- Pivot for a link that folds the handle of a thermal cycler as its lid opens.
- Datum: the anchor plate's inner face, z outward along the pin; mm.
- Anchor plate: fixed, z 0 to 3, hole 4 diameter. The pin must stay in it for good.
- Link: z 6.4 to 9.4, bore 5. It swings on the pin each time the lid moves, and is put on after the pin is in place.
- Moving lid frame: its face passes at z -1.2, so nothing behind the plate may reach it.
- Load: 40 N at the handle's grip, 111 from its pivot, against a link lever of 16.7: 40 × 111 / 16.7 = 270 N across the pin.
- One per instrument, 4,000 a year.

With only 1.2 mm behind the plate there is no room for a nut or a screw head. The pin is riveted instead: its tail is spread to a head 5.4 mm across and 0.7 mm high, 0.5 mm clear of the passing frame. It is turned from 304 stainless, which is ductile enough for that.

The program shows the pin as turned, with a straight tail: a 5.4 mm head would not pass the plate's 4 mm hole. The tail is 3.98 mm across and reaches 1.3 mm beyond the plate's inner face, to z -1.3. That holds the metal for the head: 16.0 mm³ / 12.4 mm² = 1.3 mm. Unspread, it would touch the lid frame at z -1.2, so the pin is riveted before the plate goes in beside the frame.

A 3.98 mm shank fills the plate's hole. Next comes a collar, 8 mm in diameter and 3.4 mm long, which does two jobs. It sets the link at z 6.4, and it bears on the plate. The link pulls 4.9 mm away from the plate's face, a tilting moment of 270 x 4.9 = 1,320 N mm, which the shank alone would otherwise have to take.

The link turns on a 4.96 mm journal. A groove at z 9.6 takes a snap-on clip, so the link can be added last and keeps about 0.2 mm of end play.

The part in FreeCAD (millimetres):

```python
"""Link pin, as turned; its straight tail is riveted once it is in its plate."""

import FreeCAD as App
import Part
from FreeCAD import Vector

CAM_X = 73.7
CAM_T = 3
LINK_X = 80.1
ROD_FIT = 4.96
LINK_PIN_FIT = 3.98
CLIP_D, CLIP_GROOVE, COLLAR_D = 4, 0.75, 8
LINK_PIN_STEPS = (LINK_X - CAM_X, LINK_X - CAM_X + 3.2, 11.6)  # collar, groove, end


def pad(size, start, end):
    """A post (diameter) from height start up to end."""
    return Part.makeCylinder(size / 2, end - start, Vector(0, 0, start))


def ring(outer, inner, high, start=0):
    return pad(outer, start, start + high).cut(pad(inner, start, start + high))


tail = (LINK_PIN_FIT, 1.3)  # to be spread to a head 5.4 across and 0.7 high

collar, groove, end = LINK_PIN_STEPS
pin = pad(tail[0], -tail[1], 0).multiFuse([
    pad(LINK_PIN_FIT, 0, CAM_T),
    pad(COLLAR_D, CAM_T, collar),
    pad(ROD_FIT, collar, end),
])
pin = pin.cut(ring(COLLAR_D, CLIP_D, CLIP_GROOVE, groove))

result = pin.removeSplitter()
Part.show(result)
```
